A toothed belt drives the sliding bed of a desktop food printer. The belt is a cut length, and its two ends meet under the bed's carriage, where this part holds them.
- Belt: GT2, pitch 2 mm, 6 mm wide, teeth upward. Pitch line 5.14 mm below the carriage, back 5.52 mm below it.
- Pull: 26 N in work, 41 N at most, both ways.
- Carriage above: flat, with four M3 clearance holes on 14 mm across the belt and 18 mm along it.
- A flat plate below, tapped M3 on the same pattern, is drawn up against the belt's back.
- The belt must go in from below, with the carriage already on its rods.
- 400 a year.

Teeth 1.3 mm wide at the root would need a very small cutter. Powder printing in PA12 forms them directly and needs no mould for 400 pieces. The block is printed with its teeth facing up.

It is 22 × 30 mm, so about fifteen teeth lie in it, some seven for each belt end. At 41 N that is 6 N a tooth. The slot is open below for threading and 6.6 mm wide, which leaves 0.3 mm beside the belt. The teeth have 0.1 mm of play at each flank.

The height is 5.22 mm, so the belt's back stands 0.3 mm proud of the underside. The plate therefore bears on the belt before it meets the block, and the teeth can't climb out. Four 3.4 mm holes pass through the cheeks, with 2 mm of material left between each hole and the slot.

The part in CadQuery (millimetres):

```python
"""Y belt grip. It lies under the carriage; the belt's two ends lie in its open teeth, between two cheeks."""

import math
import cadquery as cq

PLATE = 1.9
M3_CLEAR = 3.4
UNDERSIDE = 6
FLOOR_TOP = UNDERSIDE + PLATE
SUPPORT_AXIS = 12
BELT_PITCH, BELT_W, BELT_BACK, BELT_LAND, BELT_TOOTH, BELT_R = 2, 6, 0.38, 0.25, 0.75, 16 / math.pi
BELT_ROOT, BELT_TIP = 1.3, 0.7  # a tooth's width
TOOTH_PLAY, BELT_PLAY = (0.1, 0.2), 0.3  # at a tooth's flank and tip; beside the belt, and how far the cut runs on past its back
Y_ROD_Z = FLOOR_TOP + PLATE + SUPPORT_AXIS
CARRIAGE_Z = Y_ROD_Z + 11
Y_BELT_Z = 32.75
Y_GRIP, Y_GRIP_SCREWS, Y_GRIP_DRAW = (22, 30), (14, 18), 0.3  # the last is the gap that its clamp plate draws up
Y_CLAMP_Z = Y_BELT_Z - BELT_R - BELT_BACK


def tooth(s, flank=0, deeper=0):
    """Four corners of the belt tooth whose middle lies s along the pitch line, with that play: along it, and beyond the tooth's tip."""
    root, tip, crest = BELT_ROOT / 2 + flank, BELT_TIP / 2 + flank, -BELT_LAND - BELT_TOOTH - deeper
    return [(s - root, -BELT_LAND), (s - tip, crest), (s + tip, crest), (s + root, -BELT_LAND)]


def belt_slot(length):
    """The corners of the toothed slot that takes a belt's lower run, with the pitch line on y = 0."""
    ends = length / 2 + 2
    teeth = [(u, -h) for k in range(-round(ends / BELT_PITCH), round(ends / BELT_PITCH)) for u, h in tooth((k + 0.5) * BELT_PITCH, *TOOTH_PLAY)]
    return [(teeth[0][0], -BELT_BACK - BELT_PLAY), (teeth[-1][0], -BELT_BACK - BELT_PLAY), *teeth[::-1]]


slot = (
    cq.Workplane("YZ", origin=(0, 0, Y_BELT_Z - BELT_R - CARRIAGE_Z))
    .polyline(belt_slot(Y_GRIP[1]))
    .close()
    .extrude(BELT_W / 2 + BELT_PLAY, both=True)
)

grip = (
    cq.Workplane("XY")
    .rect(*Y_GRIP)
    .extrude(-(CARRIAGE_Z - Y_CLAMP_Z - Y_GRIP_DRAW))
    .cut(slot)
    .faces(">Z")
    .workplane(origin=(0, 0, 0))
    .rarray(*Y_GRIP_SCREWS, 2, 2)
    .hole(M3_CLEAR)
)

result = grip
```
